A pass box has a chamber floor of 1.2 mm stainless sheet that stands clear above the cabinet's base plate. Bearers between the two carry the goods.

- Datum: upper face of the base plate. The underside of the chamber floor lies 64.1 mm above it. Both faces are flat, and both sheets are 304.
- The bearer runs front to back between two door frames 577.6 mm apart. It must not hold the frames apart when they are welded on.
- Bearers lie side by side at a pitch of 150 mm.
- Load: carriers of up to 40 kg, set down by hand. Allow 500 N on a single bearer.
- It stands in recirculating air at 15 to 30 °C and cannot be reached once the cabinet is welded.
- 1,800 a year.

The bearer has to fill a fixed height of 64.1 mm, carry 500 N and offer something to weld at top and bottom. A channel folded from 1.2 mm sheet does all three. Its web stands upright, and its two 30 mm flanges lie flat on the base and under the floor, where they can be spot welded.

Spread along the web, the load hardly matters: 500 N over 567.6 x 1.2 mm is 0.7 MPa. A carrier set down on one end is to be tested. The flanges also stiffen the floor over 30 of every 150 mm.

I make it 567.6 long, which leaves 5 mm at each end, so it cannot touch the door frames and push them out of place. The material is 304, like both sheets it is welded to, because nobody can get at it later to treat rust. It is laser cut and takes two bends, with no holes.

The part in FreeCAD (millimetres):

```python
"""Floor bearer."""

import FreeCAD as App
import Part
from FreeCAD import Vector

DEPTH = 650
T = 1.2  # cabinet sheet, bent at an inside radius of one thickness
SILL = 37
RECESS = 35
HEAD_Z = 576  # underside of the upper panels
DOORWAY_H = HEAD_Z - SILL
MID_Z = SILL + DOORWAY_H / 2
FRAME_Y = DEPTH / 2 - RECESS
INNER_D = 2 * (FRAME_Y - T)
BEARER_FLANGE = 30
BEARER_SHORT = 5
CHAMBER_H = 480
FLOOR_Z = MID_Z - CHAMBER_H / 2

high, half = FLOOR_Z - 2 * T, BEARER_FLANGE / 2
length = INNER_D - 2 * BEARER_SHORT


def block(inset, r):
    """Block set in from the web and flange faces, its two long edges at the web rounded to r."""
    box = Part.makeBox(BEARER_FLANGE, length, high - 2 * inset, Vector(-half + inset, -length / 2, inset))
    bends = [e for e in box.Edges if abs(e.CenterOfMass.y) < 0.01 and e.CenterOfMass.x < 0]
    return box.makeFillet(r, bends)


bearer = block(0, 2 * T).cut(block(T, T))

result = bearer
Part.show(result)
```
